A small sealed float holds up the hose end of a pool cleaner. It is made of a main shell and a cap; you have the shell.

Measured from the joint between the two:
- The cap is a dome of 50.7 mm outside diameter. Its plug, 44.2 mm across at the joint and drawn in by 0.8° a side, is cemented over 6 mm; with the lead-in at its tip it enters the shell by 6.5 mm.
- A curved saddle, up to 18 mm wide, holds the shell's flank from 9 mm up. It is shaped to a 50 mm cylinder with slight draft, then from 25 mm up to a dome of 25 mm radius. Cement fixes it there.
- The shell must enclose at least 50 cm³ of air and stay tight at 3 m depth (0.03 MPa).
- Sun, chlorine and knocks against pool walls.

We need 50,000 a year.

Cap and saddle set the outside, so the choices left are the wall, the inside and how it leaves the mould. I make it a cup: a cylinder 25 mm long, closed by a dome, open at the joint. It parts at the rim and needs no slide.

The cylinder widens by 0.8° toward the rim, so core and cavity both draw. The wall is 3.2 mm throughout. At 3 m it sees only 0.03 × 25 / 3.2 = 0.23 MPa; the thickness serves knocks and a sound cemented lap more than pressure.

Inside are about 38 cm³ in the cylinder and 22 in the dome, 60 together, above the 50 asked. ASA is chosen because it stands sun and can be solvent cemented to its cap and saddle. The bore runs smooth to the rim, so the cap's plug finds cement along its full 6 mm.

CAD program (build123d, mm):

```python
"""Head float."""

from math import radians, tan
from build123d import *

DRAFT = 0.6
HEAD_D = 50
HEAD_FROM = 642
HEAD_TO = 667
HEAD_WALL = 3.2


def slope(length, angle=DRAFT):
    return length * tan(radians(angle))


def head_profile(inset):
    """Half the section of the head float's cup, which widens toward its rim."""
    r, straight = HEAD_D / 2 - inset, HEAD_TO - HEAD_FROM
    with BuildSketch() as profile:
        with BuildLine():
            Polyline((0, straight + r), (0, 0), (r + slope(straight, 0.8), 0), (r, straight))
            RadiusArc((r, straight), (0, straight + r), -r)
        make_face()
    return profile.sketch.face()


with BuildPart() as shell:
    with BuildSketch(Plane.XZ):
        add(head_profile(0))
        add(head_profile(HEAD_WALL), mode=Mode.SUBTRACT)
    revolve(axis=Axis.Z)

result = shell.part
```
